Fixed body of an optical motor encoder. Datum: front plane, z rearward, angles from +x; 3,000 a year.

- Bearings: two, 24 × 5, flanges 26 × 1.1. They face each other, flanges outwards, seated at z 2 and 12.2, bonded in.
- Code disc: 72 across, front at z 15.5. A reticle, 12 × 1, must lie parallel to it, 0.4 ahead, and be turned by hand when set.
- Light path at (0, -32): lamp 4.7 across, rim on z 0; lens 10 across, 3.25 thick, front at z 10.5; then the reticle.
- Leaf spring: M3 at (0, ±23) on z 0.
- Board: at z 20.6 on 6 mm standoffs, M3 at 30°, 150°, 270°. Dowels, 3 mm, at 60° and 250°. Dust guard, M3 at 90°, 210°, 330°. All at radius 44.
- A hex key passes at (±44, 0), two lamp wires at radius 45, 295°.

Room: 110 mm circle. Up to 100 °C.

Disc and reticle stay parallel only if bearings and optics share one reference. So bearing bore, rear flange seat and the optics face at z 14.6 are turned in one chucking; reticle nest, lens seat and dowel holes are milled in the same one, with driven tools, since the reticle rests on the nest's floor.

The blank is die-cast in A380: a plate 95 across and 4.5 thick, with a bearing boss, two spring pads and a conical lamp boss in front, joined by a 3.5 mm rib. Casting also gives the cone through which the light passes.

The bore is 24.02, which leaves a film for the bonding compound. A recess, 28 across and 2.4 deep, sinks the rear flange. The lens drops into a seat 10.05 across and 4.1 deep. The reticle lies in a nest only 0.5 deep, so half its rim stands free for turning. That puts its face at z 15.1, 0.4 from the disc.

Notches in the rim, 7 mm wide for the key and 5 for the wires, are open to the outside.

The model, in CadQuery:

```python
"""Encoder carrier."""

import math
import cadquery as cq

STOCK = 0.6  # on cast faces that are machined
DRAFT_IN = 1.5
TAP_PITCH = {3: 0.5, 4: 0.7, 5: 0.8, 6: 1.0}
DOWEL_D = 3
RIB_T = 3.5
ENCODER_SCREW_R = 44
TETHER_R = 23  # to the carrier's pads
TETHER_PAD_D, TETHER_THREAD = 7, 6.5
ENCODER_BEARING = (15, 24, 5, 17.9, 2.4, 0.4, 14)  # F6802ZZ: bore, outside, width, then its insides; only the outside is used here
CARRIER_D, CARRIER_T, CARRIER_LEN = 95, 4.5, 14.6
CARRIER_BOSS_D, CARRIER_BOSS_FROM = 30, 2
CARRIER_BORE = ENCODER_BEARING[1] + 0.02  # the outer rings are set with retaining compound
CARRIER_RECESS_D, CARRIER_RECESS = 28, 2.4
NOTCH_W = 7  # in carrier and board, for the key of the carrier's screws
WIRE_NOTCH_W, WIRE_NOTCH_R, WIRE_NOTCH_ANGLE = 5, 45, 295
TRACK_R = 32
EMITTER_LEN = 3.6
EMITTER_HOLE = 4.8
EMITTER_BOSS = (9.5, 15)  # at its tip and its root
LIGHT_WAY = (5.5, 9)  # a cored cone from emitter to lens
LENS_D = 10
LENS_DEPTH = 4.1
MASK_D = 12
MASK_DEPTH = 0.5
NEST_PLAY = 0.05
HUB_LEAD = 0.3  # lead-ins for the encoder's bearings
STANDOFF_ANGLE = 30
BOARD_PIN_ANGLES = (60, 250)  # two dowels locate the board, and let it seat one way only
RING_ANGLE = 90


def polar(radius, angle):
    return radius * math.cos(math.radians(angle)), radius * math.sin(math.radians(angle))


def ring_of(count, radius, angle=0):
    return [polar(radius, angle + k * 360 / count) for k in range(count)]


def lean(depth, angle):
    """How far a drafted face moves over a depth."""
    return depth * math.tan(math.radians(angle))


CARRIER_SCREWS = ring_of(2, ENCODER_SCREW_R)
TETHER_SCREWS = ring_of(2, TETHER_R, 90)
RING_SCREWS = ring_of(3, ENCODER_SCREW_R, RING_ANGLE)
BOARD_PINS = [polar(ENCODER_SCREW_R, angle) for angle in BOARD_PIN_ANGLES]
OPTICS = (0, -TRACK_R)
STANDOFFS = ring_of(3, ENCODER_SCREW_R, STANDOFF_ANGLE)


def revolved(points):
    """A half section (radius, z) revolved about z."""
    return cq.Workplane("XZ").polyline(points).close().revolve(360, (0, 0, 0), (0, 1, 0))


def drafted(plan, start, end, angle):
    """A body that narrows from its plan at z = start to z = end."""
    return cq.Workplane("XY", origin=(0, 0, start)).placeSketch(plan).extrude(end - start, taper=angle)


def core_pin(d, start, end, angle=2):
    """A tapered pin of the die, d across at z = start."""
    return revolved([(0, start), (d / 2, start), (d / 2 - lean(abs(end - start), angle), end), (0, end)])


def tapped(size, depth):
    """A blind tapped hole from z = 0 down, drilled two pitches deeper than its thread."""
    pitch = TAP_PITCH[size]
    core, bottom = (size - pitch) / 2, -depth - 2 * pitch
    return revolved([(0, 0), (size / 2, 0), (size / 2, -depth), (core, -depth), (core, bottom), (0, bottom - 0.6 * core)])


def notched_disc(d):
    """The outline of carrier and board, open to the rim at the carrier's screws and the emitter's wires."""
    return (
        cq.Sketch()
        .circle(d / 2)
        .parray(ENCODER_SCREW_R + NOTCH_W, 0, 360, len(CARRIER_SCREWS))
        .slot(2 * NOTCH_W, NOTCH_W, mode="s")
        .reset()
        .parray(WIRE_NOTCH_R + WIRE_NOTCH_W, WIRE_NOTCH_ANGLE, 360, 1)
        .slot(2 * WIRE_NOTCH_W, WIRE_NOTCH_W, mode="s")
        .reset()
        .vertices()
        .filter(lambda v: v.Center().Length > d / 2 - 0.1)
        .fillet(1)
        .reset()
    )


def carrier_casting():
    top, plate, floor = CARRIER_LEN + STOCK, CARRIER_LEN - CARRIER_T, CARRIER_LEN - CARRIER_RECESS + STOCK
    bore, recess, boss = CARRIER_BORE / 2 - STOCK / 2, CARRIER_RECESS_D / 2 - STOCK, CARRIER_BOSS_FROM - STOCK
    grow = 2 * lean(plate, DRAFT_IN)
    rib = cq.Sketch().push([(0, (TETHER_R - TRACK_R) / 2)]).rect(RIB_T + grow, TETHER_R + TRACK_R).reset()

    casting = (
        drafted(notched_disc(CARRIER_D), top, plate, 3)
        .union(core_pin(CARRIER_BOSS_D + grow, plate, boss, DRAFT_IN))
        .union(drafted(rib, plate, CARRIER_BOSS_FROM + 1, DRAFT_IN))
    )
    pad = core_pin(TETHER_PAD_D + grow, plate, -STOCK, DRAFT_IN)
    for x, y in TETHER_SCREWS:
        casting = casting.union(pad.translate((x, y, 0)))
    casting = casting.union(
        cq.Workplane(obj=cq.Solid.makeCone(EMITTER_BOSS[0] / 2, EMITTER_BOSS[1] / 2, plate + STOCK, cq.Vector(*OPTICS, -STOCK)))
    )

    # the root of boss, rib and pads on the plate
    root = cq.selectors.BoxSelector((-16, -40, plate - 0.1), (16, 28, plate + 0.1), boundingbox=True)
    casting = casting.edges(root).fillet(1)

    light_way = cq.Solid.makeCone(LIGHT_WAY[0] / 2, LIGHT_WAY[1] / 2, top - EMITTER_LEN, cq.Vector(*OPTICS, EMITTER_LEN))
    core = (
        revolved([(0, boss), (bore - lean(floor - boss, 3), boss), (bore, floor), (recess - 0.2, floor), (recess, top), (0, top)])
        .edges("%CIRCLE")
        .edges(cq.selectors.RadiusNthSelector(-2))
        .fillet(0.8)
    )
    return casting.cut(cq.Workplane(obj=light_way)).cut(core)


CARRIER_RELIEF = CARRIER_BOSS_D / 2 + 2.5  # the boss is faced this far out, between the pads

far, bore, recess, floor = CARRIER_D, CARRIER_BORE / 2, CARRIER_RECESS_D / 2, CARRIER_LEN - CARRIER_RECESS
turned = [
    (0, -1), (far, -1), (far, 0), (CARRIER_RELIEF, 0), (CARRIER_RELIEF, CARRIER_BOSS_FROM), (bore + HUB_LEAD, CARRIER_BOSS_FROM), (bore, CARRIER_BOSS_FROM + HUB_LEAD),
    (bore, floor - HUB_LEAD), (bore + HUB_LEAD, floor), (recess, floor), (recess, CARRIER_LEN), (far, CARRIER_LEN), (far, CARRIER_LEN + 1), (0, CARRIER_LEN + 1),
]
carrier = (
    carrier_casting()
    .cut(revolved(turned))
    .copyWorkplane(cq.Workplane("XY", origin=(0, 0, CARRIER_LEN)))
    .pushPoints(STANDOFFS + RING_SCREWS)
    .hole(3)
    .pushPoints(BOARD_PINS)
    .hole(DOWEL_D)
    .pushPoints([OPTICS])
    .hole(EMITTER_HOLE)
    .pushPoints([OPTICS])
    .hole(MASK_D + NEST_PLAY, MASK_DEPTH)
    .pushPoints([OPTICS])
    .hole(LENS_D + NEST_PLAY, LENS_DEPTH)
)
tether_hole = tapped(3, TETHER_THREAD).rotate((0, 0, 0), (1, 0, 0), 180)
for x, y in TETHER_SCREWS:
    carrier = carrier.cut(tether_hole.translate((x, y, 0)))

result = carrier
```
